We need the long middle piece of a drive shaft inside a robot's forearm. It joins two end pieces, which carry the bearings and gears and will be turned to suit your section. Counted from the rear end piece's joint face at 0, the front one's joint face lies at 892 mm. The bearing centres are 951 mm apart.

The shaft turns at up to 2,210 rpm and passes 12 N·m steadily and 29 N·m at the peak, in both directions. It runs inside another rotating shaft whose narrowest bore is 22 mm, and must never touch it. Twist matters too, as it shows at the tool after a 51:1 reduction. Quantity: 200 a year.

Whirling decides this piece, not strength. Within a 22 mm bore I take drawn S355 tube of 20.64 mm outside diameter, which leaves 0.68 mm all round. With a 3 mm wall, on bearings 951 mm apart, it whirls near 3,400 rpm, half as much again as it runs. A solid bar of that diameter would whirl near 2,800 rpm, because its core adds mass and little stiffness.

At 29 N·m the tube sees 29,000 × 10.3 / 13,300 = 22 MPa in shear. It winds up 1.4°, which is 0.03° at the tool.

Drawn tube comes round enough, and once pressed straight it needs only sawing to 892 mm. The 3 mm wall also gives the end pieces a bore to centre in and enough metal for a full weld.

The part in CadQuery (millimetres):

```python
"""Flange shaft, along z. The rear joint face, the brief's 0, lies at z = 139, and the front one at z = 1031."""

import cadquery as cq

SHAFT_WALL = 3
body = 20.638
seams = (139, 1031)

result = (
    cq.Workplane("XY", origin=(0, 0, seams[0]))
    .circle(body / 2)
    .circle(body / 2 - SHAFT_WALL)
    .extrude(seams[1] - seams[0])
)
```
